Please design the piece that hangs a landing leg under a spraying drone's frame, for the front left and rear right corners.

Datum: the point where the leg's axis meets the frame's flat underside, which rises 10.5° toward the nose. This face lies only outboard of the datum and is 20 mm wide. At the rear it runs from 1 to 43 mm toward the middle, and is 15.5 mm wide, up to a web of the frame that hangs as much as 13 mm below it. Two M5 screws enter the frame 9 mm outboard of it, 20 and 38 mm toward the craft's middle. The leg is a 20 mm tube with a 2 mm wall. It rakes 21° from the face's normal, away from the middle, and leans 7.5° outboard. Its end must be shut against water and held by a cross bolt.

In a hard landing the foot, 440 mm below and 115 mm beyond the datum, brings 230 N up with 115 N forward or aft. At the front the battery pack slides down just inboard of the farther screw, along a rail on the frame's inner side that begins 39 mm toward the middle, so stay clear there. Mist and rinsing; 6,000 a year.

Both screws lie to one side of the leg, so a landing tries to peel the flange off. That is the case to design for.

I die-cast it in A380: a sleeve along the leg's axis under a slanting flange, so the mould draws along the sleeve. The flange is 8 mm thick. A 4.5 mm rib runs from the sleeve past the first screw and stiffens it where it would bend. Beside the farther screw the flange is cut back, to let the battery pack pass. Its lower outboard edge stops 14.8 mm from the datum, 0.7 mm short of the frame's web at the rear. A flange 0.7 mm wider would touch the web, and two painted castings need a gap; the screw heads still bear fully.

The sleeve is about 28 mm at its top and is drilled out to 20.2 mm, 35.5 mm deep, to guide the tube. A 3 mm cap shuts the tube's end. An M4 bolt crosses 28 mm down, between two flats that seat its head and nut. The casting's strength in a landing is to be tested.

CAD program (FreeCAD, mm):

```python
"""Leg socket A. Front left and rear right."""

import math
import FreeCAD as App
import Part
from FreeCAD import Vector

DRAFT, CAST_DRAFT = 0.7, 1.5  # sleeve, flats and rib; the flange's edge and the hollow above the bore
M5_CLEAR = 5.5
SNUG_M4 = 4.2
SPIGOT_SCREWS = (63, 81)
FRAME_SCREW_X = 9
SKID_LEAN = 7.5
LEG_RAKE = 21
LEG_FRONT = 43
LEG_SOCKET_D, LEG_MOUTH, LEG_END, LEG_BOLT, LEG_WAY = 28.5, 46, 10.5, 28, 16
LEG_CAP = 3  # shuts the skid's end
LEG_BORE = 51 / 64 * 25.4  # a stock drill
LEG_FLANGE = [(-15, -15), (14.5, -15), (14.1, 45), (1.5, 45), (1.5, 35), (-5, 32), (-8, 16), (-15, 0)]  # cut back for the pack and its rail; outboard it clears the rear web by 0.7
LEG_TOP, LEG_FLANGE_T, LEG_FLATS, LEG_RIB = 22, 8, (30, 9), (5, 25, -1.5)  # the rib's width, length and place; it braces the flange past the first screw

X, Y, Z = Vector(1, 0, 0), Vector(0, 1, 0), Vector(0, 0, 1)


def tan(angle):
    return math.tan(math.radians(angle))


LEG_TURN = App.Rotation(Y, -SKID_LEAN) * App.Rotation(X, -LEG_RAKE)
LEG_SEAT = App.Placement(Vector(0, 0, 0), LEG_TURN.inverted())  # the socket's flange, seen from its tube
LEG_SCREWS = [(FRAME_SCREW_X, along - LEG_FRONT) for along in SPIGOT_SCREWS]


def outline(points, radius, z, inset=0):
    """A counterclockwise polygon with rounded corners, at a height, drawn in by the inset."""
    points = [Vector(x, y, z) for x, y in points]
    arcs = []
    for i, point in enumerate(points):
        before = (point - points[i - 1]).normalize().cross(Z)
        after = (points[(i + 1) % len(points)] - point).normalize().cross(Z)
        turn = math.copysign(radius, before.cross(after).z)  # negative at an inner corner
        centre = point - (before + after) * (turn / (1 + before.dot(after)))
        middle = (before + after).normalize()
        arcs.append([centre + normal * (turn - inset) for normal in (before, middle, after)])
    edges = []
    for i, arc in enumerate(arcs):
        edges.append(Part.LineSegment(arcs[i - 1][2], arc[0]).toShape())
        edges.append(Part.Arc(*arc).toShape())
    return Part.Wire(edges)


def oblong(length, width, at=(0, 0)):
    x, y = at
    return [(x + i * length / 2, y + j * width / 2) for i, j in ((-1, -1), (1, -1), (1, 1), (-1, 1))]


def drafted(points, radius, depth, draft=DRAFT):
    """An outline drawn down from the top by depth, and narrowing by the draft."""
    upper = outline(points, radius, LEG_TOP)
    lower = outline(points, radius, LEG_TOP - depth, depth * tan(draft))
    return Part.makeLoft([upper, lower], True, True)


def above(place, offset=0):
    """The space above the xy plane of a place."""
    return Part.makeBox(200, 200, 200, Vector(-100, -100, offset)).transformed(place.toMatrix())


def leg_hollow():
    height = 30
    radius = LEG_WAY / 2
    hollow = Part.makeCone(radius, radius - height * tan(CAST_DRAFT), height, Vector(0, 0, -LEG_END - 1))
    return hollow.cut(above(LEG_SEAT, -LEG_CAP))


def leg_casting():
    """A sleeve along z under a slanting flange."""
    top = LEG_TOP
    flange = drafted(LEG_FLANGE, 4, 2 * top, CAST_DRAFT).common(above(LEG_SEAT, -LEG_FLANGE_T))
    length = top + LEG_MOUTH
    radius = LEG_SOCKET_D / 2
    sleeve = Part.makeCone(radius, radius - length * tan(DRAFT), length, Vector(0, 0, top), -Z)
    flats = drafted(oblong(*LEG_FLATS), 1, top + LEG_BOLT + 7)
    rib = drafted(oblong(*LEG_RIB[:2], (LEG_RIB[2], LEG_RIB[1] / 2 + 6)), 1, top + LEG_MOUTH - 6)
    slope = App.Placement(Vector(0, LEG_SOCKET_D / 2, 10 - LEG_MOUTH), App.Rotation(Z, Vector(0, -40, 15)))
    rib = rib.common(above(slope))
    casting = flange.fuse(sleeve).fuse(flats).fuse(rib).removeSplitter()
    return casting.cut(above(LEG_SEAT)).cut(leg_hollow())


socket = leg_casting()

# the bore, with its drill's 118 degree point
bore = Part.makeCylinder(LEG_BORE / 2, LEG_MOUTH - LEG_END + 2, Vector(0, 0, -LEG_MOUTH - 2))
point = Part.makeCone(LEG_BORE / 2, 0, LEG_BORE / 2 / tan(59), Vector(0, 0, -LEG_END))
socket = socket.cut(bore.fuse(point))

socket = socket.cut(Part.makeCylinder(SNUG_M4 / 2, 40, Vector(-20, 0, -LEG_BOLT), X))
for x, y in LEG_SCREWS:
    hole = Part.makeCylinder(M5_CLEAR / 2, 3 * LEG_FLANGE_T, Vector(x, y, -2.5 * LEG_FLANGE_T))
    socket = socket.cut(hole.transformed(LEG_SEAT.toMatrix()))

result = socket.removeSplitter()
Part.show(result)
```
